This panel closes the back of an oven cabinet, lets cooling air in and comes off for service while the gas lines stay in place. Seen from the front, with heights from the cabinet's underside and widths from its centreline, the sides' inner faces are 517.6 mm apart and the top's underside is at 708.8. Sides fix 11 mm ahead of the panel's outer face at 211, 447 and 683, the top at ±110. A floor tray with a 22 mm rim fixes at height 11, at 0 and ±220. A hot 33.4 mm pipe passes at the centre, height 352, with a cover plate fixed on a 62 mm square and, behind that, a screwed end cap 47 mm across corners. Line fittings up to 25 mm across pass at height 666, at 190, 146 and 70 right; their bracket fixes at 211 and 49 right, heights 648 and 684. A 16 mm cord gland, 10 mm reset button and 12 mm fuse holder sit at height 40, at 180, 120 and 70 right. All fixings are 4.2 mm tapping screws. A relay low on the left needs air. Fingers must stay out. Yearly need: 300.

Most of the work here is repeated holes, so the panel is 1.2 mm 304 stainless, punched on a turret and folded on the brake. Air enters through 88 slots of 60 by 5 mm, about 259 cm² in all, too narrow for a finger. They stand in four columns that avoid the pipe and the lines; two extra rows on the left feed the relay.

Flanges 22 mm deep run forward at both sides and the top, with 3.3 mm pilots at the fixing points. The side flanges stop 23 mm above the bottom to clear the floor tray's rim.

The line holes are 27 mm, so the panel slides off over 25 mm fittings. The pipe gets a 45 mm hole, which leaves 5.8 mm all round the hot metal and is closed by the cover plate. The pipe's end cap is too wide for the hole, so it is unscrewed before the panel comes off and sealed again afterwards. A 4 mm hole near the bottom takes an earth stud, since the panel carries live parts.

CAD program (CadQuery, mm):

```python
"""Rear panel. x runs back from the cabinet's front, so the panel's outer face is at DEPTH;
y runs left from the centreline, seen from the front, and z up from the cabinet's underside."""

import cadquery as cq

WIDTH, DEPTH, HEIGHT, AXIS_Z = 520, 547, 710, 352
SKIN = 1.2
FLANGE = 22
INSIDE, CEILING = WIDTH / 2 - SKIN, HEIGHT - SKIN
SCREW_INSET, SIDE_SCREW_Z, TOP_SCREW_Y = 11, (211, 447, 683), (-110, 110)
CLEAR = 4.8
PILOT = 3.3
STUD_HOLE = 4
REAR_SCREW_Y, SLOT_Y, SLOT_Z, SLOT = (-220, 0, 220), (-185, -85, 85, 185), range(92, 613, 26), (60, 5)
LOW_SLOT_Z = (40, 66)  # air for the relay
PIPE_HOLE = 45
PORT_SCREWS = (62, 62, 2, 2)
INLET_Z, GLAND_Y, RESET_Y, FUSE_Y = 40, -180, -120, -70
PORT_Y = (-190, -146, -70)
PORT_Z = 666
BULKHEAD_Y = -130
BULKHEAD_SCREWS = (162, 36, 2, 2)
FITTING_CLEAR = 27
REAR_BOND = (30, 55)

# back with side flanges
sides = (
    cq.Workplane("XY", origin=(DEPTH - FLANGE, 0, FLANGE + 1))
    .box(FLANGE, 2 * INSIDE, CEILING - 2 * SKIN - FLANGE - 1, centered=(False, True, False))
    .edges("|Z and >X").fillet(2 * SKIN)
    .faces("<X or <Z or >Z").shell(-SKIN)
)

# back with top flange
panel = (
    cq.Workplane("XY", origin=(DEPTH - FLANGE, 0, 0))
    .box(FLANGE, 2 * (INSIDE - 2 * SKIN), CEILING, centered=(False, True, False))
    .edges("|Y and >X and >Z").fillet(2 * SKIN)
    .faces("<X or <Z or |Y").shell(-SKIN)
    .union(sides)
)

# openings in the back
back = cq.Workplane("YZ", origin=(DEPTH, 0, 0))
slots = [(y, z) for y in SLOT_Y for z in SLOT_Z] + [(y, z) for y in SLOT_Y[2:] for z in LOW_SLOT_Z]
panel = panel.cut(back.pushPoints(slots).slot2D(*SLOT).extrude(-SKIN))
for places, d in [
    ([(GLAND_Y, INLET_Z)], 16.2),
    ([(RESET_Y, INLET_Z)], 10.2),
    ([(FUSE_Y, INLET_Z)], 12.3),
    ([REAR_BOND], STUD_HOLE),
    ([(0, AXIS_Z)], PIPE_HOLE),
    ([(y, PORT_Z) for y in PORT_Y], FITTING_CLEAR),  # the panel comes off over the lines' fittings
    ([(y, SCREW_INSET) for y in REAR_SCREW_Y], CLEAR),
]:
    panel = panel.cut(back.pushPoints(places).circle(d / 2).extrude(-SKIN))
panel = panel.cut(back.center(BULKHEAD_Y, PORT_Z).rarray(*BULKHEAD_SCREWS).circle(CLEAR / 2).extrude(-SKIN))
panel = panel.cut(back.center(0, AXIS_Z).rarray(*PORT_SCREWS).circle(PILOT / 2).extrude(-SKIN))

# cover screws in the side and top flanges
side_screws = (
    cq.Workplane("XZ")
    .pushPoints([(DEPTH - SCREW_INSET, z) for z in SIDE_SCREW_Z])
    .circle(PILOT / 2)
    .extrude(WIDTH / 2, both=True)
)
top_screws = (
    cq.Workplane("XY", origin=(0, 0, CEILING))
    .pushPoints([(DEPTH - SCREW_INSET, y) for y in TOP_SCREW_Y])
    .circle(PILOT / 2)
    .extrude(-SKIN)
)

result = panel.cut(side_screws).cut(top_screws)
```
